A 5 kg robot arm needs a base that bolts to a flat deck or pedestal, 200 a year, indoors. From the arm's axis and the deck, with y to the rear, the deck offers M8 threads on a 148 mm circle at 45° to the axes and two 6 mm pins at x ±73.32, y −10, the one at +x a diamond pin that gives way along x, and ends 86 mm ahead of the axis; the first joint's flange lies 46.5 mm up, with a 110.9 mm spigot 5 mm high, twelve M5 screws on a 98 mm circle, the first 9° counter-clockwise from the rear as seen from above, and a radial M2.5 clocking screw at the rear, 2.4 mm above its face. A cable socket with a 35 mm square flange, four M3 screws on a 27 mm square and a 21.6 mm barrel faces forward, its wires rising through the middle, and the joint can load the base with 204 N m, tilting or turning.

Two round interfaces on one axis call for a turned piece. I take 6061 bar, then mill the front and the holes, and anodise it. At 200 a year a casting would save metal but still need all these cuts.

The disc is 170 mm across, inside the deck's edge. Its rim is 22 mm thick under the four M8 heads, whose 8.5 mm holes stand 105 mm apart. Tilting by 204 N m along a diagonal loads one screw with 204,000 / 148 = 1,380 N, well below an M8's preload.

A hub rises to 51.3 mm. Its 111 mm recess, 4.8 mm deep, centres the flange, and twelve M5 threads lie below. The worst of these takes 4 × 204 / (12 × 0.098) = 690 N.

The socket's flange is taller than the rim, so a block 40 mm wide and 42 mm high stays at the front, with a flat 82 mm from the axis. A 22 mm bore leads from it into the 84 mm centre hole, where the wires have room to turn upward.

The model, in OpenSCAD:

```openscad
// Foot.

$fn = 96;
HOLE_FN = 32;
eps = 0.01;

SHOULDER_Z = 122;
barrel = 120;
spigot = 111;
face = -75.5;
link_m = 5;
link_n = 12;
link_pcd = 98;
link_start = 9;
link_deep = 14.5;

RECESS = 4.8;
CLOCK_Z = 2.4;
CLOCK_HOLE = 2.9;  // ISO 273 medium, M2.5
FOOT_D = 170;
FOOT_RIM = 22;
FOOT_BOSS = 42;
FOOT_BOSS_W = 40;
FOOT_FLAT = 82;
FOOT_BORE = 84;
FOOT_PCD = 148;
FOOT_HOLE = 8.5;
FOOT_SEAT = SHOULDER_Z + face;
FOOT_PINS = [[-73.32, -10], [73.32, -10]];
DOWEL_D = 6;
SOCKET_Z = 21;
SOCKET_D = 22;
SOCKET_PITCH = 27;
FOOT_FILLET = 9;
EDGE = 0.5;
RIM_EDGE = 0.4;

function corners(x, y) = [for (i = [-1, 1], j = [-1, 1]) [i * x, j * y]];

function ring_of(pcd, count, start = 0) =
    [for (k = [0 : count - 1])
        let (angle = start + 360 * k / count)
        pcd / 2 * [cos(angle), sin(angle)]];

module holes(places, d, z0, z1) {
    translate([0, 0, z0])
        linear_extrude(z1 - z0)
            for (p = places)
                translate(p)
                    circle(d = d, $fn = HOLE_FN);
}

// The ring of tapped holes and the hole for the clocking screw.
module seat_holes() {
    holes(ring_of(link_pcd, link_n, link_start), link_m, -link_deep, eps);
    translate([spigot / 2 - 1, 0, CLOCK_Z])
        rotate([0, 90, 0])
            cylinder(d = CLOCK_HOLE, h = 6, $fn = HOLE_FN);
}

module foot_body() {
    top = FOOT_SEAT + RECESS;
    rotate_extrude()
        polygon([
            [FOOT_BORE / 2 + EDGE, 0],
            [FOOT_D / 2 - EDGE, 0],
            [FOOT_D / 2, EDGE],
            [FOOT_D / 2, FOOT_BOSS],
            [barrel / 2, FOOT_BOSS],
            [barrel / 2, top - RIM_EDGE],
            [barrel / 2 - RIM_EDGE, top],
            [spigot / 2 + RIM_EDGE, top],
            [spigot / 2, top - RIM_EDGE],
            [spigot / 2, FOOT_SEAT],
            [FOOT_BORE / 2 + EDGE, FOOT_SEAT],
            [FOOT_BORE / 2, FOOT_SEAT - EDGE],
            [FOOT_BORE / 2, EDGE]
        ]);
}

// All that is cleared above the rim, round the barrel and the socket's boss.
module step() {
    difference() {
        circle(FOOT_D);
        offset(r = -FOOT_FILLET) offset(delta = FOOT_FILLET) {
            circle(barrel / 2 + 1);
            translate([-FOOT_BOSS_W / 2, -2 * FOOT_D])
                square([FOOT_BOSS_W, 2 * FOOT_D]);
        }
    }
}

difference() {
    foot_body();

    translate([0, 0, FOOT_RIM])
        linear_extrude(FOOT_BOSS - FOOT_RIM + eps)
            step();
    translate([-FOOT_D, -FOOT_D, -eps])
        cube([2 * FOOT_D, FOOT_D - FOOT_FLAT, FOOT_BOSS + 2 * eps]);

    translate([0, 0, FOOT_SEAT])
        rotate([0, 0, 90])
            seat_holes();

    holes(ring_of(FOOT_PCD, 4, 45), FOOT_HOLE, -eps, FOOT_RIM + eps);
    holes(FOOT_PINS, DOWEL_D, -eps, FOOT_RIM + eps);  // H7

    translate([0, -FOOT_FLAT, SOCKET_Z])
        rotate([90, 0, 0]) {
            translate([0, 0, -FOOT_FLAT / 2 - 5])
                cylinder(d = SOCKET_D, h = FOOT_FLAT / 2 + 5 + eps);
            holes(corners(SOCKET_PITCH / 2, SOCKET_PITCH / 2), 3, -8, eps);
        }
}
```
